The carrier's two track beams are steel box sections that spend each working day in sea water and sand. Please design the closure for their open ends, so that salt water cannot get in and rust them from inside.

The section is 80 wide and 50 high with 5 mm walls, and its inner corners have a radius of 2.5 mm. The ends are cut square. A sliding yoke passes 2 mm above the beam's top face near one end, so nothing may stand outside the section's outline, or more than 3 past its end face. A stranded machine may sit in 2 m of water; there is no other load. The closure is never opened again. Both ends of both beams need one: 240 a year.

Because so little may stand outside the beam, the closure is a flat plate that fits inside the section, flush with its end, and is welded round its edge. The opening is 70 × 40 mm in a section of exactly nominal size. Bought section is not that true: with the usual 1% on its sides and 10% on its walls, the opening can be as small as 68.2 × 38.5 mm, and a plate of 69.8 × 39.8 mm, cut to the nominal opening, is then 1.6 mm too wide and 1.3 mm too high to go in. The inner corners of cold-formed section can also have a radius of up to about 7 mm, which stops a plate with 2.5 mm corners. The plate is therefore 67.8 × 38.1 mm, 0.4 mm smaller each way than the smallest opening, with 7 mm corners. In a nominal section this leaves about 1 mm a side, and 3.3 mm across each corner; in the largest opening, 71.8 × 41.5 mm, it leaves up to 2 mm a side and 4.5 mm across a corner. Any weld bead inside the section must be ground off where the plate goes. The plates then go in by hand; one that still binds, on a hollow or skewed side, is eased with a grinder. A magnet laid across the beam's end holds the plate flush while it is centred and tacked. The corners are filled first, with short beads, and the gap along the sides is small enough to weld over.

Water at 2 m presses with 0.02 MPa, or 51 N on the whole plate, so strength doesn't set the thickness. 3 mm is enough to weld to a 5 mm wall without burning away the edge.

Mild steel S235 welds readily to the beam and takes the same paint. The plate is laser cut, then tumbled to take off burrs that would hold it out of the opening. It has no front or back and fits either way up.

The model, in build123d:

```python
"""Beam plug."""

import math
from collections import namedtuple
from build123d import *

BoxSection = namedtuple("BoxSection", "w h wall")
SIDE_TOL, WALL_TOL = 0.01, 0.1  # how far the sides and walls of bought section may be off, as fractions
BEAM = BoxSection(80, 50, 5)
PLUG_T, PLUG_PLAY = 3, 0.4  # the plates that are welded into the ends of box sections, to keep the sea out
PLUG_CORNER = 7  # the largest inner corner radius of the cold-formed section


def rectangle(length, width, radius=0):
    with BuildSketch() as outline:
        RectangleRounded(length, width, radius) if radius else Rectangle(length, width)
    return outline.sketch


def plate(outline, thickness, holes=()):
    """A flat piece about its middle plane, with holes (x, y, d)."""
    with BuildPart() as flat:
        extrude(outline, amount=thickness / 2, both=True)
        for x, y, d in holes:
            with Locations((x, y, 0)):
                Hole(d / 2)
    return flat.part


section = BEAM
bevel = 0

# the section with the smallest opening that its tolerances allow
w, h, wall = section.w * (1 - SIDE_TOL), section.h * (1 - SIDE_TOL), section.wall * (1 + WALL_TOL)
slant = math.radians(bevel)
height = (h - 2 * wall) / math.cos(slant) - PLUG_T * math.tan(slant)

result = plate(rectangle(w - 2 * wall - PLUG_PLAY, round(height - PLUG_PLAY, 1), PLUG_CORNER), PLUG_T)
```
